A plating hoist runs on a track held by seven post frames. Each frame has a front post under the rail and this rear post, 370 mm behind it, on a common foot plate.

- The foot plate's upper face is 12 mm above the floor. A 6.6 mm vent hole goes through the plate under the post's centre. M12 levelling screws stand 25 mm behind the post's centre, 70 mm to each side.
- On top sits an 8 mm closing plate, cut to the post's outline, with its upper face at 1,640 mm. It carries a cross beam 50 mm wide.
- The hoist tips the frame with up to 1.4 kN m, which can pull on this post with 1.4 / 0.37 = 3.8 kN. An exhaust duct adds about 0.2 kN of weight.
- One post in seven carries a flat connector plate, 56 mm wide and 230 mm high, welded to its side.
- Wet, corrosive air.
- 140 a year.

The plates above and below leave 1,632 − 12 = 1,620 mm, so the post is that long, with both ends cut square for welding.

It is a length of 80 × 80 × 4 cold-formed hollow section in S235, sawn and then painted with its frame. Stress does not choose the size: 3.8 kN over about 1,170 mm² is 3 MPa. The connector plate does more to settle it. With corners of 8 mm radius, an 80 mm tube has a flat 64 mm wide, which takes the 56 mm plate and leaves 4 mm a side for the weld. The tube also keeps 30 mm between its side and the centre of each levelling screw.

A closed section is stiff in both directions, and the two plates cover its ends. There are no holes in it, since the foot plate's vent lets hot air out while the ends are welded shut. Everything is welded on, so one saw stop makes all 140.

CAD program (CadQuery, mm):

```python
"""Rear post. Origin at the middle of its lower end, 12 above the floor."""

import cadquery as cq

POST_W, POST_H, POST_WALL = 80, 80, 4  # cold-formed hollow section, corner radius 2 x wall
CAP_T = 8
FOOT_T = 12
BEARER_H = 50
BEARER_TOP = 1690
REAR_POST_L = BEARER_TOP - BEARER_H - CAP_T - FOOT_T

bore = (
    cq.Workplane("XY")
    .rect(POST_W - 2 * POST_WALL, POST_H - 2 * POST_WALL)
    .extrude(REAR_POST_L)
    .edges("|Z")
    .fillet(POST_WALL)
)
tube = (
    cq.Workplane("XY")
    .rect(POST_W, POST_H)
    .extrude(REAR_POST_L)
    .edges("|Z")
    .fillet(2 * POST_WALL)
    .cut(bore)
)

result = tube
```
